An air piston lifts the poppet of a vacuum isolation valve, and a spring shuts it again. Design the piston; 200 a year.

- Cylinder: bore 40, hard-anodised aluminium, smooth for 29 above its floor. Air at 0.4 to 0.6 MPa enters below; above is room air.
- Stem: 10 mm, with a shoulder 3 above the floor when the valve is shut and a 6 mm end 28 long above that, threaded M6 over its last 11. A washer of 12 and a lock nut clamp the piston. Travel is 10.
- Spring: rests on the piston, 30 outside and 23.6 inside, 220 N shut and 300 N lifted. It must stay central. Vacuum on the stem pulls down with 42 N more.

No air may pass the piston, either at the bore or along the stem. Expect a stroke or two per run, often dry, for years.

At 0.4 MPa the ring between bore and stem gives 0.4 x 1,178 = 471 N against 342 from spring and vacuum. The margin is fair, so friction must stay low and metal must not rub on metal.

The body is 39.6 across and never touches the bore. A split plastic guide ring in a 4 mm groove guides it, and a 2.5 mm O-ring below seals it: the groove root of 35.6 leaves 2.2 for the cord, a light 12% squeeze that slides easily.

The land is 14 long. With 3 below and 10 of travel it ends at 27, inside the smooth 29. A hub 23 across and 3 high centres the spring.

The 6.1 bore lets the piston lie flat on the stem's shoulder. A recess of 7.5 x 1.4 in the hub takes a small O-ring under the washer, which grips the plain part of the stem and closes the leak path along it. It is turned from 6061-T6, with land, grooves and bore in one chucking, then hard-anodised.

The model, in FreeCAD:

```python
"""Valve piston. Runs on its guide ring, and lies flat on the stem's shoulder. The hub centres the spring; an O-ring under the nut's washer seals its bore."""

import FreeCAD as App
import Part
from FreeCAD import Vector

BEVEL = 0.5
VALVE_BORE = 40
HUB_GLAND = (7.5, 1.4)
PISTON_D, PISTON_T, PISTON_BORE, PISTON_HUB_D, PISTON_HUB_H = 39.6, 14, 6.1, 23, 3
PISTON_SEAL_Z, PISTON_GLAND, GUIDE_Z, GUIDE_RING = 4, (35.6, 3.3), 10, (37, 4)


def tube(outside, bore, z0, z1):
    outer = Part.makeCylinder(outside / 2, z1 - z0, Vector(0, 0, z0))
    return outer.cut(Part.makeCylinder(bore / 2, z1 - z0, Vector(0, 0, z0)))


def bore(part, places, d, depth):
    """Flat-bottomed holes, each down from its place."""
    return part.cut([Part.makeCylinder(d / 2, depth, Vector(x, y, z - depth)) for x, y, z in places])


part = Part.makeCylinder(PISTON_D / 2, PISTON_T)
part = part.makeChamfer(BEVEL, [e for e in part.Edges if isinstance(e.Curve, Part.Circle)])
hub = Part.makeCylinder(PISTON_HUB_D / 2, PISTON_T + PISTON_HUB_H)
hub = hub.makeChamfer(BEVEL, [e for e in hub.Edges if e.CenterOfMass.z > PISTON_T])
part = part.fuse(hub).removeSplitter()
part = part.cut(Part.makeCylinder(PISTON_BORE / 2, PISTON_T + PISTON_HUB_H + 2, Vector(0, 0, -1)))
for z, (root, width) in ((PISTON_SEAL_Z, PISTON_GLAND), (GUIDE_Z, GUIDE_RING)):
    part = part.cut(tube(VALVE_BORE, root, z - width / 2, z + width / 2))
part = bore(part, [(0, 0, PISTON_T + PISTON_HUB_H)], *HUB_GLAND)

result = part.removeSplitter()
Part.show(result)
```
